Six joints of a scissor lift share one pin: four arm pivots and both ends of the lift cylinder.

Each joint is a fork of two 6 mm plates, 35 apart inside, with 16.3 holes. The forks are welded by hand and may come out up to 0.8 wider. Between the plates sits either an arm end with plain bearings of 16 mm bore, or a cylinder eye 34 wide with a bore of 16.1.

The worst load is at the cylinder: 8 kN, steady, across the pin. The arms swing slowly through 38 degrees.

The pin has to go in from one side, stay put and come out with hand tools. Rain and mud. We need 360 a year.

The bores set the diameter. At 15.96 the pin turns freely in 16 mm bearings. With 8 kN spread over the 34 mm eye and the plates 41 apart between their middles, it bends with 48 N m, or 120 MPa. C45 has ample margin, and a solid pin is simplest.

It is turned from 28 mm bright bar. The head keeps the bar's size, 4 thick, and stops the pin on one side. Two flats, 22 apart, let a spanner hold it.

On the other side a standard circlip sits in a groove 15.2 across and 1.1 wide. The groove starts 48 from the head: 47 for the fork, 0.8 for its scatter and 0.2 of play. So one length fits every fork, and the clip always goes on.

Beyond the groove 2.7 mm remains, with a 1.5 chamfer that finds its way through holes slightly out of line.

The model, in build123d:

```python
"""Pivot pin."""

from build123d import *

RUNNING_PLAY = 0.04
PIN_D = 16
PIN_HEAD = (28, 4)
PIN_FLATS = 22
PIN_LEAD_IN = 1.5
FORK_GAP = 35
LUG_T = 6
PIVOT_GRIP = FORK_GAP + 2 * LUG_T
CLIP_16 = (15.2, 3.7, 2.2, 1.7, 3.4, 3.3)
CLIP_PLAY, CLIP_SLOT, CLIP_EDGE, FORK_PLAY = 0.2, 1.1, 2.7, 0.8  # a welded fork may come out that much wider


def stepped(*rows):
    """Half section of a round piece about z, from rows of (diameter, from, to)."""
    with BuildSketch(Plane.XZ) as half:
        for diameter, start, end in rows:
            with Locations((0, start)):
                Rectangle(diameter / 2, end - start, align=(Align.MIN, Align.MIN))
    return half.sketch


def rims(part, *rings):
    """The circular edges of a round piece at these (diameter, z)."""
    return [e for e in part.edges().filter_by(GeomType.CIRCLE) if any(abs(2 * e.radius - d) + (e.arc_center - Vector(0, 0, z)).length < 1e-4 for d, z in rings)]


def clip_end(diameter, groove, start, grip):
    """Rows of a journal that ends in a circlip's groove."""
    at = start + grip + CLIP_PLAY
    return [(diameter - RUNNING_PLAY, start, at), (groove, at, at + CLIP_SLOT), (diameter - RUNNING_PLAY, at + CLIP_SLOT, at + CLIP_SLOT + CLIP_EDGE)]


diameter = PIN_D
head = PIN_HEAD
groove = CLIP_16[0]
grip = PIVOT_GRIP + FORK_PLAY
flats = PIN_FLATS

rows = clip_end(diameter, groove, 0, grip)
with BuildPart() as part:
    revolve(stepped((head[0], -head[1], 0), *rows), Axis.Z)
    chamfer(rims(part, (head[0], -head[1])), 0.8)
    chamfer(rims(part, rows[-1][::2]), PIN_LEAD_IN)
    if flats:
        with GridLocations(flats + head[0], 0, 2, 1):
            Box(head[0], head[0], 2 * head[1], mode=Mode.SUBTRACT)

result = part.part
```
